A toy truck's cab swings a quarter turn on two short pivots, one on each side, which are fitted from outside once the cab's arms stand in their slots. From the outer face of the ABS side wall inward, each pivot finds a recess 6.4 mm across and 0.9 mm deep, then a 4.5 mm bore to 2.5 mm, then the cab's arm, also of ABS, from 2.8 to 4.8 mm with a 3.6 mm hole. Nothing may stand proud outside. When a child grips the cab close to the pivot, one side can see about 10 N. The pivot must not work loose or come out in a child's hand. That is 200,000 a year.

The wall is ABS, so I mould the peg in ABS too: solvent cement then welds the two together, and the joint can't work loose as a press fit might.

It steps down on its way in. The head, 6.2 x 0.9 mm, fills the recess and ends flush. A 4.4 mm shank fills the bore but for 0.1 mm. The cement goes sparingly under the head, never on the shank or in the bore: from there the peg would push it onto the cab's arm, which is ABS too, and weld the cab fast. The cab's arm runs on a 3.4 mm end, so the step keeps the arm off the shank. This end passes the arm by 0.8 mm, so the cab stays on if its arm bends inward a little, and a 0.5 mm chamfer helps it find the hole. With 10 N acting 1.3 mm from the shank it bends at 13 / 3.86 = 3.4 MPa, which is little for ABS. The mould parts under the head.

CAD program (CadQuery, mm):

```python
"""Cab peg. Cemented into the side wall (the truck's sleeper), along z from under its head; the cab's arm turns on its thinner end."""

from math import radians, tan
import cadquery as cq

RIB_DRAFT = 0.6
GAP = 0.3  # between faces that pass each other
LEAD = 0.3  # lead-in chamfers

JOURNAL = 3.4
SLEEPER_X = 30
CAB_ARM_X, CAB_PEG, CAB_PEG_HEAD, CAB_PEG_TIP_X = (25.2, 27.2), 4.4, (6.2, 0.9), 24.4

(head, height), wall, tip = CAB_PEG_HEAD, SLEEPER_X - CAB_PEG_HEAD[1] - CAB_ARM_X[1] - GAP, SLEEPER_X - CAB_PEG_HEAD[1] - CAB_PEG_TIP_X
tip_radius = JOURNAL / 2 - (tip - wall) * tan(radians(RIB_DRAFT))

peg = (
    cq.Workplane("XZ")
    .polyline([
        (0, -height),
        (head / 2, -height),
        (head / 2, 0),
        (CAB_PEG / 2, 0),
        (CAB_PEG / 2, wall - LEAD),
        (CAB_PEG / 2 - LEAD, wall),
        (JOURNAL / 2, wall),
        (tip_radius, tip - 0.5),
        (tip_radius - 0.5, tip),
        (0, tip),
    ])
    .close()
    .revolve(360, (0, 0), (0, 1))
)

result = peg
```
